The sheet-steel shell of an indoor robot comes off for service. Eight identical fixing points inside it take the screws.

- Each sits in a right-angled corner. One face lies on the inside of a 1.2 mm shell wall and stays on it for good; the other meets a second sheet, which is screwed to it.
- The screw is M5, 18.8 mm from the wall's inner face. It comes from outside through the second sheet, 1.2 or 3 mm thick.
- Nobody can reach behind to hold a nut.
- No mark may show on the white outside after painting.
- Load: a 6 kg shell shaken at 2 g on four points, so 30 N each, pulling along the screw.

With eight in a robot, 2,400 are needed a year.

At 2,400 a year this should be the simplest piece that works: an angle 30 mm wide in 1.52 mm DC01, laser cut and bent once.

The 22 mm leg is spot welded to the wall, which leaves little to dress on the outside before coating. The 28 mm foot has a 6.4 mm hole for an M5 clinch nut, pressed in before welding, so the screw needs no second hand. The hole is 18.8 mm from the corner, with 6 mm of sheet beyond its rim so that the pressed nut does not bulge the edge.

Pull on the screw bends the foot at its root: 30 N × 17.3 mm on a section of 30 × 1.52 mm gives 45 MPa, well within soft sheet. The hole is round. Any slot for tolerance belongs in the sheet that is screwed on.

The part in CadQuery (millimetres):

```python
"""Lug. Angle that is spot welded inside the lower shell; the origin is its outer corner."""

import cadquery as cq

T_SHELL = 1.21
T_BRACKET = 1.52
CLINCH = {4: (5.4, 7.9, 2), 5: (6.4, 8.7, 2), 6: (8.7, 11, 4)}  # clinch nuts: shank, body, height
LENGTH = 540
HALF_L = LENGTH / 2
IN_L = HALF_L - T_SHELL
LUG_W = 30
LUG_FOOT = 28
LUG_LEG = 22
LUG_Y = 250

r = T_BRACKET  # inside radius of the bend

lug = (
    cq.Workplane("YZ")
    .moveTo(-LUG_FOOT, 0)
    .lineTo(-(r + T_BRACKET), 0)
    .tangentArcPoint((0, r + T_BRACKET), relative=False)
    .lineTo(0, LUG_LEG)
    .lineTo(-T_BRACKET, LUG_LEG)
    .lineTo(-T_BRACKET, T_BRACKET + r)
    .tangentArcPoint((-(T_BRACKET + r), T_BRACKET), relative=False)
    .lineTo(-LUG_FOOT, T_BRACKET)
    .close()
    .extrude(LUG_W / 2, both=True)
)
nut_hole = (
    cq.Workplane("XY")
    .center(0, LUG_Y - IN_L)
    .circle(CLINCH[5][0] / 2)
    .extrude(3, both=True)
)

result = lug.cut(nut_hole)
```
